On a quadrotor's near side, a marker mast starts from a short slanted link, and this post holds the link. Datum: the post's middle on the airframe's lower plate, z up, −y away from the aircraft, mm.

- Two M2.5 screws come up through the plate at x = ±3.25. The plate's rim there is 7.5 wide in y.
- Link: a toy beam 7.4 wide, 7.8 thick and 23.4 long. Its back lies on y = −4 and its first hole on (0, 30), where one M3 screw enters. From there it rises toward −x, at 143° from +x. On its back, round the last hole, 16 from the first, lie a washer 7 across and the nut that holds the mast.
- An arm of the airframe stands on the −x side, up to z = 36. Its flank runs at 45° through (x, y) = (−14.1, 2) and (−12.1, 4).
- The link carries the mast and a marker, about 10 g in all, with the marker 116 above the plate.
- A propeller's tips pass about 8 from the mast. The link must not swing, though it has only one screw.
- Ten a year.

The problem is one screw and a mast that must not turn. The answer is a slanted seat, 17.5 mm long, with a rib 2 mm wide and 3 mm high on each side of the link. The ribs stand 7.6 mm apart for a 7.4 mm beam, so even dry the link can turn only about 1°. Epoxy in the seat takes up the rest.

The post is 8 mm square and 34 mm high. Its foot is lengthened to 14.5 mm along the rim for the two screws, and it is 7 mm high, so that heat-set inserts fit in holes 5.5 mm deep. The M3 screw has an insert too, in a hole that goes right through.

I print it in PA12 powder with the pocket up. The seat juts out at an odd angle, and in powder that needs no supports.

The part in build123d (millimetres):

```python
"""Link post. The near mast's post: the slanted link lies in a pocket, and cannot swing toward the rotor."""

from math import cos, radians, sin
from build123d import *

M25_INSERT = 3.5
M3_INSERT = 4
INSERT_DEPTH = 5.5
LEAD_IN = 0.3
POST_SCREW_PITCH = 6.5
BEAM_W = 7.4
MAST_POST, MAST_POST_HOLES, POST_FOOT_H = (8, 8, 34), (22, 30), 7
MAST_RIB, MAST_RIB_H, MAST_PLAY = 2, 3, 0.1  # the link lies between two ribs
LINK_SEAT = (-5.5, 12, 6)
LINK_ANGLE = 143
LINK_POCKET = Plane((0, -MAST_POST[1] / 2, MAST_POST_HOLES[1]), x_dir=(cos(radians(LINK_ANGLE)), 0, sin(radians(LINK_ANGLE))), z_dir=(0, -1, 0))
ON = (Align.CENTER, Align.CENTER, Align.MIN)


def outline(points, radius=0):
    """A polygon, its corners rounded."""
    area = sum(a[0] * b[1] - b[0] * a[1] for a, b in zip(points, [*points[1:], points[0]]))
    with BuildSketch(mode=Mode.PRIVATE) as sketch:
        Polygon(*(points if area > 0 else points[::-1]), align=None)
        if radius:
            fillet(sketch.vertices(), radius)
    return sketch.sketch


def both_sides(points):
    return [*points, *[(-u, v) for u, v in reversed(points)]]


def beam_seat(start, end, depth):
    """A pad with two ribs, between which a toy beam lies along x on z = 0."""
    half = BEAM_W / 2 + MAST_PLAY
    with BuildPart(mode=Mode.PRIVATE) as seat:
        with BuildSketch(Plane.YZ.offset(start)):
            add(outline(both_sides([(half + MAST_RIB, -depth), (half + MAST_RIB, MAST_RIB_H), (half + LEAD_IN, MAST_RIB_H), (half, MAST_RIB_H - LEAD_IN), (half, 0)])))
        extrude(amount=end - start)
    return seat.part


seat = LINK_SEAT
place = LINK_POCKET
holes = MAST_POST_HOLES[1:]

with BuildPart() as post:
    with BuildSketch():
        SlotCenterToCenter(POST_SCREW_PITCH, MAST_POST[1])
    extrude(amount=POST_FOOT_H)
    Box(*MAST_POST, align=ON)
    with Locations(place):
        add(beam_seat(*seat))
    with GridLocations(POST_SCREW_PITCH, 0, 2, 1):
        Cylinder(M25_INSERT / 2, INSERT_DEPTH, align=ON, mode=Mode.SUBTRACT)
    with BuildSketch(Plane.XZ):
        with Locations(*[(0, z) for z in holes]):
            Circle(M3_INSERT / 2)
    extrude(amount=MAST_POST[1], both=True, mode=Mode.SUBTRACT)

result = post.part
```
